Please design the outer housing for the base of a benchtop glue robot, 300 a year. Datum: centre line x = 0, front of the bridge uprights y = 0, bench z = 0. It drops over a frame with a flat deck at z = 110.5 and side walls at x = ±218, and runs from y = -333 to 146.

Pads on the frame at x = ±223, y 6 to 98, up to z = 92, must stay bare: uprights covering y 0 to 110 bolt there and mustn't bear on the housing. Guide rails and blocks take up x ±45, y -303 to 97. End blocks stand on top, inner faces at y = -314 and 108, with M4 screws through to the deck at x = ±52, y = -320 and 114. M3 screws for dirt strips pass at x = ±51, y = -263, -103 and 57. The frame offers M4 threads at y = 134, z = 35 and 75, in faces at x = ±220.3. A floor plate's top lies at z = 16.5. A 1.52 mm front plate, screwed to the frame and carrying the housing's earth stud, is welded inside the housing's front end. Expect glue, wiping and leaning hands.

Apart from being clamped under the end blocks, the housing carries no machine load, so one 1.52 mm steel sheet is enough: laser cut, both shoulders rolled to an outside radius of 20 mm, the front plate welded in, then powder coated against glue and wiping. At 444 mm wide its walls stand 1 mm inside the pads' faces, so the uprights seat on metal and never on paint.

A notch in each wall, from y = 3 to 107 and up to z = 92.5, lets the pad through. The 110 mm upright overlaps it by 3 mm front and rear, which hides the cut edge. The notch runs 0.5 mm into the rolled shoulder, so the laser leaves its waste piece in on small tabs, to be broken out after rolling; without it the edge would stay partly flat and stand out toward the upright.

The window in the top is 91 x 422 mm. It clears the blocks by 0.5 mm a side and stops exactly at the end blocks' inner faces, so those blocks stand fully on sheet and clamp it to the deck. The side holes are 5.5 mm for M4 screws, which takes up the spread of a rolled part. The lower edge ends 0.4 mm above the floor plate.

CAD program (build123d, mm):

```python
"""Shell."""

import math
from collections import namedtuple
from build123d import *

RIGHT, LEFT, BACK, FRONT, UP, DOWN = (1, 0, 0), (-1, 0, 0), (0, 1, 0), (0, -1, 0), (0, 0, 1), (0, 0, -1)
SIDES = (-1, 1)
SHEET = 1.52
PLATE_6 = 6.35
PITCH = {3: 0.5, 4: 0.7, 5: 0.8, 6: 1.0}
CLEARANCE = {3: 3.4, 4: 4.5, 5: 5.5, 6: 6.6}
COUNTERBORE = {3: 6.5, 4: 8, 6: 11}
DOWEL_DEPTH = {4: 6, 6: 10}
DOWEL_FIT = 0.02
DRILL_POINT = 140
LEAD_IN = 0.4
BASE_HALF, BASE_FRONT, BASE_REAR, BASE_TOP, BASE_EDGE = 223, -333, 146, 112, 20
SHELL_HALF = BASE_HALF - 1  # the uprights stand clear of the paint, on the frame's pads
FOOT_HEIGHT = 15
FLOOR = FOOT_HEIGHT + SHEET
DECK_TOP = BASE_TOP - SHEET
FRAME_FRONT, FRAME_REAR = BASE_FRONT + SHEET, BASE_REAR - SHEET
PARTING = 98
BAYS = [(-360, -308, 190), (-294, -148, 208), (-138, 11, 208), (23, 124, 201)]  # front, rear, half width
TUNNEL_TOP = 68
PAD_TOP = 92
SHELL_NOTCH, SHELL_PLAY, SHELL_SEAM = (3, 107), 0.2, 0.4
SHELL_WINDOW = 45.5
HARNESS_Y = 73
HARNESS_LOW = 60
HARNESS_HOLE = 22
LOOM_D = 12
CLIP_REACH = 8
FOOT_SCREW_Y = (19, 91)
FOOT_SCREW_Z = (28, 86)
FOOT_DOWEL_Z = 57
STAGE_HALF = 223
RAIL_V = 29
RAIL_LENGTH = 400
RAIL_PITCH = 40
BED_TOP = 1
BED_BACK = -8
PULLEY_U = 189
TENSION_V = 18
LOCK_U = -173
PULL_U = -217
END_BLOCK_T = 12
END_SCREW_Y = 52
Y_CENTRE = -103
Y_SEAT = DECK_TOP - BED_TOP
STRIP_SCREW = 51
STRIP_SCREWS = (-160, 0, 160)
RIB_Y = [(ahead[1] + behind[0]) / 2 for ahead, behind in zip(BAYS, BAYS[1:])]
FRAME_EARTH_POINTS = [(x, RIB_Y[0], TUNNEL_TOP) for x in (110, -115)]
Bore = namedtuple("Bore", "kind at way d depth through head sink")


def drilled(points, way, d, depth, through=True):
    return [Bore("drill", Vector(p), Vector(way), d, depth, through, 0, 0) for p in points]


def clear(points, way, thread, depth, sink=0):
    """Clearance holes for screws, counterbored by sink."""
    return [Bore("drill", Vector(p), Vector(way), CLEARANCE[thread], depth, True, COUNTERBORE[thread] if sink else 0, sink) for p in points]


def tapped(points, way, thread, depth, through=False):
    return [Bore("tap", Vector(p), Vector(way), thread, depth, through, 0, 0) for p in points]


def reamed(points, way, d, depth, through=False):
    return [Bore("ream", Vector(p), Vector(way), d, depth, through, 0, 0) for p in points]


def dowelled(points, way, d):
    """Blind holes in which dowels are pressed home."""
    return reamed(points, way, d - DOWEL_FIT, DOWEL_DEPTH[d])


def pilot(hole):
    """Diameter and depth of the drilled hole that a tap or reamer follows."""
    if hole.kind == "drill":
        return hole.d, hole.depth
    under, deeper = (PITCH[hole.d], 3 * PITCH[hole.d]) if hole.kind == "tap" else (0.2, 0.5)
    return round(hole.d - under, 1), hole.depth + (0 if hole.through else deeper)


def point(place, p):
    return (place * Pos(p)).position


def moved(place, holes):
    return [h._replace(at=point(place, h.at), way=point(place, h.way) - place.position) for h in holes]


def grid(xs, ys, zs):
    return [(x, y, z) for x in xs for y in ys for z in zs]


def both(size, middle=0):
    return (middle - size, middle + size)


def drill(*groups):
    """Cuts groups of holes in the part that is being built."""
    cutters = []
    for hole in (h for group in groups for h in group):
        d, depth = pilot(hole)
        side = [(hole.head / 2, 0), (hole.head / 2, hole.sink), (hole.d / 2, hole.sink)] if hole.sink else [(hole.d / 2, 0)]
        if hole.kind == "ream":
            side = [(hole.d / 2 + LEAD_IN, 0), (hole.d / 2, LEAD_IN)]
        side.append((hole.d / 2, hole.depth))
        side += [(0, depth)] if hole.through else [(d / 2, hole.depth), (d / 2, depth), (0, depth + d / 2 / math.tan(math.radians(DRILL_POINT / 2)))]
        section = Face(Wire.make_polygon([(r, 0, z) for r, z in [(0, 0), *side]]))
        cutters.append(Plane(hole.at, z_dir=hole.way).location * Solid.revolve(section, 360, Axis.Z))
    add(cutters, mode=Mode.SUBTRACT)


def rect(x0, x1, y0, y1, r=0):
    """An outline is a list of corners (x, y) or (x, y, radius)."""
    (x0, x1), (y0, y1) = sorted((x0, x1)), sorted((y0, y1))
    return [(x0, y0, r), (x1, y0, r), (x1, y1, r), (x0, y1, r)]


def symmetric(half):
    """The right half of an outline, from the bottom up, and its mirror image."""
    return half + [(-p[0], *p[1:]) for p in reversed(half)]


def sketch(plane, outline):
    with BuildSketch(plane) as shape:
        turn = sum(a[0] * b[1] - a[1] * b[0] for a, b in zip(outline, outline[1:] + outline[:1]))
        Polygon(*[p[:2] for p in outline][:: 1 if turn > 0 else -1], align=None)
        for x, y, r in (p for p in outline if len(p) > 2 and p[2]):
            fillet(shape.vertices().sort_by_distance((x, y, 0))[0], r)
    return shape.sketch


def prism(outline, start, end, plane=Plane.XY, mode=Mode.ADD, taper=0):
    """Extrudes an outline between two heights over a plane."""
    extrude(sketch(plane.offset(min(start, end)), outline), amount=abs(end - start), dir=plane.z_dir, taper=taper, mode=mode)


def pocket(outline, start, end, plane=Plane.XY):
    prism(outline, start, end, plane, Mode.SUBTRACT)


def disc(d, start, end, at=((0, 0),), mode=Mode.ADD):
    with Locations(*[(p[0], p[1], (start + end) / 2) for p in at]):
        Cylinder(d / 2, abs(end - start), mode=mode)


def bore(d, start, end, at=((0, 0),)):
    disc(d, start, end, at, Mode.SUBTRACT)


def folded(path, t, r):
    """The section of a sheet whose outside runs anticlockwise along path, with square bends of inside radius r."""
    inward = [Vector(a[1] - b[1], b[0] - a[0]).normalized() * t for a, b in zip(path, path[1:])]
    shifts = [inward[0], *(a + b for a, b in zip(inward, inward[1:])), inward[-1]]
    bends = [0, *[1] * (len(path) - 2), 0]
    outside = [(x, y, bend * (r + t)) for (x, y), bend in zip(path, bends)]
    inside = [(x + s.X, y + s.Y, bend * r) for (x, y), s, bend in zip(path, shifts, bends)]
    return outside + inside[::-1]


Y_STAGE = Plane((0, Y_CENTRE, Y_SEAT), x_dir=BACK, z_dir=UP).location
END_U = STAGE_HALF - END_BLOCK_T / 2
RAIL_POINTS = [(RAIL_PITCH * (k + 0.5) - RAIL_LENGTH / 2, v, 0) for v in both(RAIL_V) for k in range(RAIL_LENGTH // RAIL_PITCH)]
PLATE_POINTS = grid(both(17), both(33), [PLATE_6])


def bed_holes(end_screw, anchor, back):
    """The holes of a stage in its bed, whose rear face lies at back."""
    return {
        "rails": tapped(RAIL_POINTS, DOWN, 3, -back, True),
        "motor plate": tapped([(PULLEY_U + u, v, 0) for u, v, _ in PLATE_POINTS], DOWN, 4, -BED_BACK, True),
        "tension slide": tapped(grid([LOCK_U], both(TENSION_V), [0]), DOWN, 4, -BED_BACK, True),
        "anchor": tapped(grid([anchor], both(TENSION_V), [0]), DOWN, 4, -BED_BACK, True),
        "end blocks": tapped(grid(both(END_U), both(end_screw), [BED_TOP]), DOWN, 4, BED_TOP - back, True),
    }


CLAMP_LUGS = grid(both(198), (-265, -20), [PARTING - 10]) + grid(both(191), [100], [PARTING - 10])  # for milling
FOOT_POINTS = grid(both(170), (-301, 132), [FLOOR])
PLATE_SCREW_POINTS = grid(both(192), (-143, 17), [FLOOR])
BULKHEAD_POINTS = grid(both(199), [FRAME_FRONT], (35, 75))
REAR_POINTS = grid(both(190), [FRAME_REAR], (35, 85)) + grid(both(65), [FRAME_REAR], [85])
SHELL_SEAT, SHELL_SCREW_Y, SHELL_SCREW_Z = SHELL_HALF - SHEET - SHELL_PLAY, 134, (35, 75)
STRIP_POINTS = [(x, Y_CENTRE + y, DECK_TOP) for x in both(STRIP_SCREW) for y in STRIP_SCREWS]
Y_BED_HOLES = {name: moved(Y_STAGE, holes) for name, holes in bed_holes(END_SCREW_Y, PULL_U, PARTING - Y_SEAT).items()}
FRAME_HOLES = {
    **Y_BED_HOLES,
    "side strips": tapped(STRIP_POINTS, DOWN, 3, DECK_TOP - PARTING, True),
    "clamping": clear(CLAMP_LUGS, UP, 6, 10),
    "feet": tapped(FOOT_POINTS, UP, 5, 12),
    "bottom plate": tapped(PLATE_SCREW_POINTS, UP, 3, 8),
    "bulkhead": tapped(BULKHEAD_POINTS, BACK, 4, 10),
    "rear panel": tapped(REAR_POINTS, FRONT, 4, 10),
    "shell": [h for s in SIDES for h in tapped(grid([s * SHELL_SEAT], [SHELL_SCREW_Y], SHELL_SCREW_Z), (-s, 0, 0), 4, 10)],
    "uprights": [h for s in SIDES for h in tapped(grid([s * BASE_HALF], FOOT_SCREW_Y, FOOT_SCREW_Z), (-s, 0, 0), 6, 13)],
    "dowels": [h for s in SIDES for h in dowelled(grid([s * BASE_HALF], FOOT_SCREW_Y, [FOOT_DOWEL_Z]), (-s, 0, 0), 6)],
    "earth": tapped(FRAME_EARTH_POINTS, UP, 4, 9),
    "loom clips": tapped(grid([LOOM_D / 2 + CLIP_REACH], RIB_Y[1:], [TUNNEL_TOP]), UP, 4, 9),
    "harness": drilled([(-BASE_HALF, HARNESS_Y, HARNESS_LOW)], RIGHT, HARNESS_HOLE, 22),
}

section = folded(symmetric([(SHELL_HALF, FLOOR + SHELL_SEAM), (SHELL_HALF, BASE_TOP)]), SHEET, BASE_EDGE - SHEET)
with BuildPart() as shell:
    prism(section, -BASE_REAR, -BASE_FRONT, Plane.XZ)
    pocket(rect(*both(SHELL_WINDOW), *both(STAGE_HALF - END_BLOCK_T, Y_CENTRE), 4), DECK_TOP, BASE_TOP)
    pocket(rect(*SHELL_NOTCH, 0, PAD_TOP + 0.5), *both(BASE_HALF), Plane.YZ)
    bore(CLEARANCE[3], DECK_TOP, BASE_TOP, STRIP_POINTS)
    bore(CLEARANCE[4], DECK_TOP, BASE_TOP, [tuple(h.at) for h in FRAME_HOLES["end blocks"]])
    drill(clear(grid([SHELL_HALF], [SHELL_SCREW_Y], SHELL_SCREW_Z), LEFT, 5, 2 * SHELL_HALF))

result = shell.part
```
